Dusty air in a robot vacuum cleaner passes from a fixed duct up into a bin that the owner lifts out every day. We need the seal between them.

The duct's flat top is our datum. It is an oval of 84.6 × 23 with an opening of 74 × 12.4, both on the same centre. The bin's floor comes to rest 3.0 above it, give or take 0.5, and has an opening of the same 74 × 12.4. The seal passes through an oval hole of 86.2 × 24.6 in the shell between them.

Suction is 1.8 kPa at most. The bin is light and is held down only by the lid, so the seal may push it up with no more than 4 N. It must stay on the duct when the bin leaves, and must not narrow the air's way. Quantity: 100,000 a year.

The limit of 4 N on a long oval rules out solid rubber, which would have to be squeezed too hard to follow a gap that varies by 0.5. Soft polyurethane foam, which pushes back with about 3 kPa at a third of squeeze, follows it easily.

The foam is 4.5 thick. In the 3.0 gap it is squeezed by a third, and at 3.5 still by a fifth. The ring covers 9.1 cm², so at 3.0 it lifts the bin with 9.1 cm² × 3 kPa = 2.7 N. The tightest gap, 2.5, is to be tested.

Its opening is 74 × 12.4, the same as in the duct and the bin, so no step faces the air. The outside is 84.2 × 22.6, which leaves a band 5.1 wide all round and 1 mm to the edge of the shell's hole.

A flat ring of even thickness is cut from sheet on a steel-rule die. An adhesive back holds it to the duct, and the bare upper face lets the bin go.

CAD program (FreeCAD, mm):

```python
"""Riser gasket."""

import FreeCAD as App
import Part
from FreeCAD import Vector

MOUTH = (73, 11.4)
RISER = (81, 19.4)
GASKET_T = 4.5


def duct(size, grow=0):
    """An oval section of the air path."""
    reach = (size[0] - size[1]) / 2
    r = size[1] / 2 + grow
    wire = Part.Wire([
        Part.LineSegment(Vector(-reach, -r, 0), Vector(reach, -r, 0)).toShape(),
        Part.Arc(Vector(reach, -r, 0), Vector(reach + r, 0, 0), Vector(reach, r, 0)).toShape(),
        Part.LineSegment(Vector(reach, r, 0), Vector(-reach, r, 0)).toShape(),
        Part.Arc(Vector(-reach, r, 0), Vector(-reach - r, 0, 0), Vector(-reach, -r, 0)).toShape(),
    ])
    return Part.Face(wire)


def riser_gasket_plan():
    return duct(RISER, 1.6).cut(duct(MOUTH, 0.5))


gasket = riser_gasket_plan().Faces[0].extrude(Vector(0, 0, GASKET_T))

result = gasket
Part.show(result)
```
